Design the pressure wall of a stills camera housing that tilts between the legs of an underwater vehicle.

- Depth 300 m, so 3 MPa from outside.
- End plugs with shoulders 194 mm apart. Their spigots are 24 mm long and 177.9 mm in diameter, but 179.7 mm for the first 6.6 mm.
- Two O-rings per plug, 3 mm cord on a 173.3 mm root, the first groove starting 9 mm from the shoulder.
- Four M3 threads per plug, 4.5 mm from the shoulder, 22.5 degrees either side of top and bottom, where a key can reach.
- A clamp 24 mm wide, bored to 188 mm, grips the outside 87 mm from the rear shoulder.
- The camera's carrier needs a 150 mm clear bore.
- Forty a year, for sea and fresh water.

A wide, thin tube under outside pressure fails by buckling first. With 188 mm outside and 177 mm inside, the wall is 5.5 mm. Treated as endless, it buckles at 69,000 / 3.64 x (5.5 / 91.25)³ = 4.2 MPa, against 3 MPa. The plugs stiffen both ends of this short one, so the true margin is larger.

I use drawn 6061-T6 tube and bore only the seal seats, 178 mm over 25 mm at each end. The wall there is 5 mm and sees 2 x 3 x 94² / (94² - 89²) = 58 MPa. The seat gives the 3 mm cord a 2.35 mm gap.

Each mouth is relieved to 179.8 mm past the four countersunk screw holes, so their edges can't cut an O-ring on its way in. Those holes lie outside the seals. Anodising protects the finished tube.

The part in FreeCAD (millimetres):

```python
"""Barrel. z runs forward from the rear shoulder; y is up."""

import math
import FreeCAD as App
import Part
from FreeCAD import Vector

CLEAR = {2: 2.4, 2.5: 2.9, 3: 3.4, 4: 4.5, 5: 5.5, 6: 6.6}
SUNK_HEAD = 2.24  # ISO 10642, times the thread
SUNK = 0.2  # countersunk heads lie this far under the face
SPIGOT = 24
SPIGOT_SCREW = 4.5
MOUTH_L, MOUTH_CONE, MOUTH_RELIEF = 6.6, 2.6, 0.9  # a tube's mouth is wider, so that the O-rings pass its screw holes untouched
BARREL_D, BARREL_BORE, BARREL_Z = 188, 177, (-87, 107)  # its ends, from the clamp's middle
Z = Vector(0, 0, 1)


def sin(degrees):
    return math.sin(math.radians(degrees))


def cos(degrees):
    return math.cos(math.radians(degrees))


def polar(r, degrees, z=0):
    return Vector(r * cos(degrees), r * sin(degrees), z)


def at(point, way=Z):
    """A place whose z axis points along way."""
    return App.Placement(point, App.Rotation(Z, way))


def turn(profile):
    """Revolves corners (r, z) about the z axis."""
    points = [Vector(r, 0, z) for r, z in profile]
    face = Part.Face(Part.makePolygon(points + points[:1]))
    return face.revolve(Vector(0, 0, 0), Z, 360)


def countersink(spots, d, depth):
    """Clearance hole and 90 degree seat for ISO 10642."""
    mouth, r = SUNK_HEAD * d / 2 + SUNK, CLEAR[d] / 2
    hole = turn([(0, 0.1), (mouth + 0.1, 0.1), (r, r - mouth), (r, -depth), (0, -depth)])
    return [hole.transformed(s.toMatrix()) for s in spots]


def seat(bore):
    """A tube's bored seal seat."""
    return bore + 1


def round_about(d, z, angles):
    return [at(polar(d / 2, a, z), polar(1, a)) for a in angles]


def pressure_tube(d, bore, length, angles):
    """A tube from z = 0 with a seal seat, a lead-in and retaining screws at each end."""
    r, deep = seat(bore) / 2, SPIGOT + 1
    end = [
        (d / 2, 0.5),
        (d / 2 - 0.5, 0),
        (r + MOUTH_RELIEF + 0.4, 0),
        (r + MOUTH_RELIEF, 0.8),
        (r + MOUTH_RELIEF, MOUTH_L),
        (r, MOUTH_L + MOUTH_CONE),
        (r, deep),
        (bore / 2, deep + 1),
    ]
    tube = turn([*end, *((u, length - v) for u, v in reversed(end))])
    spots = [s for z in (SPIGOT_SCREW, length - SPIGOT_SCREW) for s in round_about(d, z, angles)]
    return tube.cut(countersink(spots, 3, (d - bore) / 2 + 1))


BARREL_SCREWS = (67.5, 112.5, 247.5, 292.5)

result = pressure_tube(BARREL_D, BARREL_BORE, BARREL_Z[1] - BARREL_Z[0], BARREL_SCREWS)
Part.show(result)
```
